Job: holds one end of a long side cover on a linear stage. 600 a year, for both sides and both ends.

Datum: the base's top face and the rail's side.
- The cover's inner face is 11 mm from the rail; its M2.5 countersunk screw comes in 14 above the base.
- The base offers two M3 threads, 7.5 from the rail and 6.5 each side of that screw.
- Ten sensor wires, 0.8 thick, run along the rail's foot, within 3 of the rail and up to 5.5 above the base.
- The carriage passes 23.5 above the base.
- Load: a hand pushing on the cover with 50 N.
- Clean indoor air.

The support fills the 11 mm between rail and cover, so a push on the cover goes straight into the rail and does not bend the screws. It is milled from 6061-T6 bar, 20 long and 16.5 high. That height leaves metal above the cover screw's thread, and with their heads on top the M3 screws still stay 4 below the carriage.

A tunnel at the foot, 4 wide and 7 high, lets the wires through beside the rail. The two M3 holes stand 6.5 each side of the middle, which leaves room between them for the cover's M2.5 thread, 6 deep.

The shape is the same seen from either end, so one part serves all four corners when turned round. The side thread is cut in a jig, and masked when the part is anodised.

The model, in CadQuery:

```python
"""Cover support. Heights count from the base's underside and y from the rail's middle: the base's top is at z = 5, the rail's side at y = 30."""

import cadquery as cq

M25_D, M25_PITCH, M25_CORE = 2.5, 0.45, 2.05
M3_CLEAR = 3.4
RUN_OUT = 3  # pitches drilled below a blind thread
BASE_T = 5
RAIL_W = 60
BODY_Y = 43.5
SIDE_T = 2.5
SIDE_BOLT_Z = 19
COVER_THREAD = 6
SUPPORT_L, SUPPORT_H, TUNNEL_W, TUNNEL_H, SUPPORT_BOLT_X, SUPPORT_BOLT_Y = 20, 16.5, 4, 7, 6.5, 37.5


def spacer(length, height, tunnel_height, bolts_x):
    """A block on the base between rail and side cover; the sensor wires pass through the tunnel at its foot."""
    inner, outer = RAIL_W / 2, BODY_Y - SIDE_T
    foot = cq.Workplane("XY", origin=(0, inner, BASE_T))
    tunnel = foot.box(length, TUNNEL_W, tunnel_height, centered=(True, False, False))
    return (
        foot.box(length, outer - inner, height, centered=(True, False, False))
        .cut(tunnel)
        .faces(">Z")
        .workplane(origin=(0, SUPPORT_BOLT_Y, 0))
        .pushPoints([(x, 0) for x in bolts_x])
        .hole(M3_CLEAR)
    )


support = (
    spacer(SUPPORT_L, SUPPORT_H, TUNNEL_H, (-SUPPORT_BOLT_X, SUPPORT_BOLT_X))
    .faces(">Y")
    .workplane(origin=(0, BODY_Y - SIDE_T, SIDE_BOLT_Z))
    .cboreHole(M25_CORE, M25_D, COVER_THREAD, COVER_THREAD + RUN_OUT * M25_PITCH)
)

result = support
```
